The thumb and two fingers of a prosthetic hand are cut from thin aluminium sheet. Each needs a durable bearing at its pivot, which this part provides.

1,800 a year are needed, three to a hand.

- The digit is 3.04 mm thick and has an 8 mm hole.
- The pivot is stainless steel, 5.94 mm in diameter, and doesn't turn.
- On one side of the digit, a fixed face or a retaining clip lies 1.35 mm away. The digit must not rub on it, and the end play there should be about 0.15 mm.
- On the other side, a spacer touches the fingers, and a fixed collar lies 0.15 mm from the thumb, so nothing may stand out of the hole there.
- The digit rocks up to 36° with each grip, under as much as 250 N.
- It is greased at assembly and seldom again, and sweat may reach it.

Slow rocking under load, with little grease, suits phosphor bronze on stainless steel. It also stands sweat. The aluminium round it doesn't where sweat wets both metals, so the digit is anodised, and the bush is pressed in with grease on its seat and under its flange to keep sweat out. The bush is turned complete from bar.

The bore is 6 mm, which gives 0.06 mm of running clearance. The outside is 8.03 mm, 0.03 mm over the digit's hole, so it presses in and turns with the digit. That leaves a 1 mm wall. Pressing in closes the bore by about 0.01 mm, so about 0.05 mm of the clearance remains, which still runs freely.

A flange, 10 mm across and 1.2 mm thick, keeps the aluminium off the neighbouring face. It fills the 1.35 mm space but for 0.15 mm of play, and it stops the bush at the right depth when pressed in. It also lengthens the bearing from 3.04 to 4.24 mm, so 250 N makes a pressure of 250 / (6 × 4.24) = 10 MPa.

The body is 3.04 mm long, the same as the digit's thickness, so it ends flush on the other side. The leading end has a 0.3 mm chamfer for pressing, and the bore is chamfered 0.2 mm at both ends.

The part in OpenSCAD (millimetres):

```openscad
// Pivot bush.

$fn = 96;

PLATE = 3.04; // aluminium sheet of the digits
EDGE = 0.3; // edge break and lead-in
PRESS = 0.03; // a press fit's interference
PIVOT_D = 6;
BORE_EDGE = 0.2;

// z = 0 is the flange's face against the digit; the flange lies below it, and the body above.
module bush(bore, outside, length, flange_d, flange_t) {
    r = (outside + PRESS) / 2;
    rotate_extrude()
        polygon([
            [bore / 2 + BORE_EDGE, -flange_t],
            [flange_d / 2, -flange_t],
            [flange_d / 2, 0],
            [r, 0],
            [r, length - EDGE],
            [r - EDGE, length],
            [bore / 2 + BORE_EDGE, length],
            [bore / 2, length - BORE_EDGE],
            [bore / 2, -flange_t + BORE_EDGE]
        ]);
}

bush(bore = PIVOT_D, outside = 8, length = PLATE, flange_d = 10, flange_t = 1.2);
```
